Two places in a furnace's exhaust pipework need the same straight connection, so 80 are wanted a year. One joins a valve to the tee above it, the other an elbow to the tee below it.

In both places the fittings' centres are 180 apart on one upright line. Each fitting has a female Rp1/2 thread. Its face is 28 from its centre, and the male thread goes 13 deep.

Both are filled with spent nitriding gas: nitrogen, hydrogen and some ammonia, already cooled, at no more than 5 kPa. The upper connection also carries a few kilograms of valves. The joints must be gas-tight and must come apart for cleaning. No copper alloys, because of the ammonia.

The length comes from the fittings. Each pipe end sits 28 − 13 = 15 from a fitting's centre, so 180 − 2 × 15 = 150.

Ordinary 1/2-inch steel pipe, 21.3 × 2.6, takes the R1/2 taper thread directly. The thread leaves about 1.3 mm of wall at its root, far more than 5 kPa or a few kilograms of valves need. The bore stays at 16.

Each end has 13 of thread and 2 of run-out. The taper seals with paste and can be unscrewed again.

Plain S235 is enough for cooled gas and contains no copper. The pipe is sawn, threaded at both ends and painted. As both places have the same spacing, one length serves them, and it fits either way up.

The part in build123d (millimetres):

```python
"""Vent pipe."""

from build123d import *

G12 = dict(d=21.3, wall=2.6, thread=20.96, core=19, pitch=1.814, deep=13, reach=28, body=27, flats=24)  # ISO 7-1: taper R1/2 in Rp1/2 of EN 10241 fittings, sealed with PTFE paste; drawn at the gauge diameter
RUN_OUT = 2
VALVE_Z = 3005
UPPER_TEE_Z = 3185
MAKE_UP = G12["reach"] - G12["deep"]  # from a fitting's centre to the end of its pipe
VENT_PIPE_L = UPPER_TEE_Z - VALVE_Z - 2 * MAKE_UP
DOWN = (0, 0, -1)


def aim(at, way, across=None):
    """At a point, with z along way and x along across."""
    return Location(Plane(at, x_dir=across, z_dir=way))


def ring(outside, inside, height):
    with BuildPart() as part:
        with BuildSketch():
            Circle(outside / 2)
            Circle(inside / 2, mode=Mode.SUBTRACT)
        extrude(amount=height)
    return part.part


def hoop(r, wall, height):
    return ring(2 * r, 2 * (r - wall), height)


def threaded(tube, size, *ends):
    """Cuts the pipe thread on each end; an end's z points into the pipe."""
    chips = ring(size["d"] + 2, size["thread"], size["deep"] + RUN_OUT)
    with BuildPart() as part:
        add(tube)
        with Locations(*ends):
            add(chips, mode=Mode.SUBTRACT)
    return part.part


size = G12
length = VENT_PIPE_L
both = True

ends = [aim((0, 0, length), DOWN), Location()]

result = threaded(hoop(size["d"] / 2, size["wall"], length), size, *ends[:1 + both])
```
